A walking robot's shins and upper arms are each joined at one end to a servo's output. Design the piece that does it; 4,000 a year are needed.

Datum: the servo's output axis. A driven horn and a free idler, both 20 across, have their outer faces 52.6 apart. Each has four holes for 2 mm screws on a 14 circle, and a centre screw with a 7.2 head that must stay within reach. The servo's near end turns between the two: its corners sweep a radius of 14.2, and a plug with its lead comes out of that end.

The next piece of the limb bolts flat against yours, 23 from the axis, with M2 threads 13 to each side of the centre. A cable plug of 7.8 x 4.0 must pass through the middle of that joint. Torque through the horn reaches 0.63 N m in walking and 1.67 N m at stall.

Only the horn's cheek takes torque; the idler's cheek holds the servo square. A bent U of 1.52 mm aluminium does both with no tools of its own.

The cheeks are 22 mm wide and 52.6 mm apart inside. Each has an 8 mm centre hole that passes the screw head, and four 2.2 mm holes. At stall the horn's screws carry 1.67 / (4 x 0.007) = 60 N each. Between the swept corners and the web 7.3 mm stays free for plug and lead.

The web has an 11 mm hole for the cable plug and two screw holes. A 6.2 mm lip along each edge stiffens it against bending. The lips cost width: at their corner reliefs the web is 15.9 mm wide. Twist there is 3 x 630 / (15.9 x 1.52²) = 51 MPa in walking, under half of yield. At stall it is 136 MPa, so the surface can yield, and that needs a test.

CAD program (CadQuery, mm):

```python
"""Link yoke. The origin is the middle of the web's outer face; the servo's axis runs along x at z = 23."""

import math
import cadquery as cq

SHEET = 1.52
RELIEF = 1.5
CORNER = 1.5
M2_HOLE = 2.2
HOLE_RING = 7
DISC_FACE = 26.3
HORN_HOLES = [(HOLE_RING, 0), (0, HOLE_RING), (-HOLE_RING, 0), (0, -HOLE_RING)]
CHEEK = 22
HUB_HOLE = 8
REACH = 23  # from a yoke's back to its axis
YOKE_HALF = DISC_FACE + SHEET
SIDE = 11.75  # from the web's centre line to the outside of each lip
LIP = 6.2  # long enough to lie across the die
LIP_END = 0.8
LEAD_HOLE = 11
LINK_SCREW_X = 13

BEND = 2 * SHEET  # from a bend's outside corner to where the flat begins


def bend(plane, corner, width):
    """A quarter bend up from the web, with its outside corner at the given distance along the plane's x."""
    start = corner - BEND
    c = math.sqrt(0.5)
    return (
        cq.Workplane(plane)
        .moveTo(start, 0)
        .threePointArc((start + BEND * c, BEND - BEND * c), (corner, BEND))
        .lineTo(corner - SHEET, BEND)
        .threePointArc((start + SHEET * c, BEND - SHEET * c), (start, SHEET))
        .close()
        .extrude(width / 2, both=True)
    )


half = YOKE_HALF
lip = 2 * (half - BEND - RELIEF - LIP_END)

# Web, with a round-ended relief at each end of the lips
web_end = half - BEND
lip_root = SIDE - BEND
inner, middle, outer = lip / 2, (lip + RELIEF) / 2, lip / 2 + RELIEF
web = (
    cq.Workplane("XY")
    .moveTo(-web_end, 0)
    .lineTo(web_end, 0)
    .lineTo(web_end, CHEEK / 2)
    .lineTo(outer, CHEEK / 2)
    .lineTo(outer, lip_root)
    .threePointArc((middle, lip_root - RELIEF / 2), (inner, lip_root))
    .lineTo(-inner, lip_root)
    .threePointArc((-middle, lip_root - RELIEF / 2), (-outer, lip_root))
    .lineTo(-outer, CHEEK / 2)
    .lineTo(-web_end, CHEEK / 2)
    .close()
    .extrude(SHEET)
    .mirror("XZ", union=True)
    .faces(">Z")
    .workplane(origin=(0, 0, 0))
    .hole(LEAD_HOLE)
    .pushPoints([(-LINK_SCREW_X, 0), (LINK_SCREW_X, 0)])
    .hole(M2_HOLE)
)

# A round-ended cheek with the horn's hole pattern at reach
cheek = (
    cq.Workplane("YZ", origin=(DISC_FACE, 0, 0))
    .moveTo(-CHEEK / 2, BEND)
    .lineTo(CHEEK / 2, BEND)
    .lineTo(CHEEK / 2, REACH)
    .threePointArc((0, REACH + CHEEK / 2), (-CHEEK / 2, REACH))
    .close()
    .pushPoints([(0, REACH)])
    .circle(HUB_HOLE / 2)
    .pushPoints([(u, REACH + v) for u, v in HORN_HOLES])
    .circle(M2_HOLE / 2)
    .extrude(SHEET)
    .union(bend("XZ", half, CHEEK))
)

# A plain lip with rounded corners
side_lip = (
    cq.Workplane("XZ", origin=(0, SIDE, 0))
    .center(0, (BEND + LIP) / 2)
    .rect(lip, LIP - BEND)
    .extrude(SHEET)
    .edges("|Y and >Z")
    .fillet(min(CORNER, (LIP - BEND) / 2))
    .union(bend("YZ", SIDE, lip))
)

result = (
    web.union(cheek)
    .union(cheek.mirror("YZ"))
    .union(side_lip)
    .union(side_lip.mirror("XZ"))
)
```
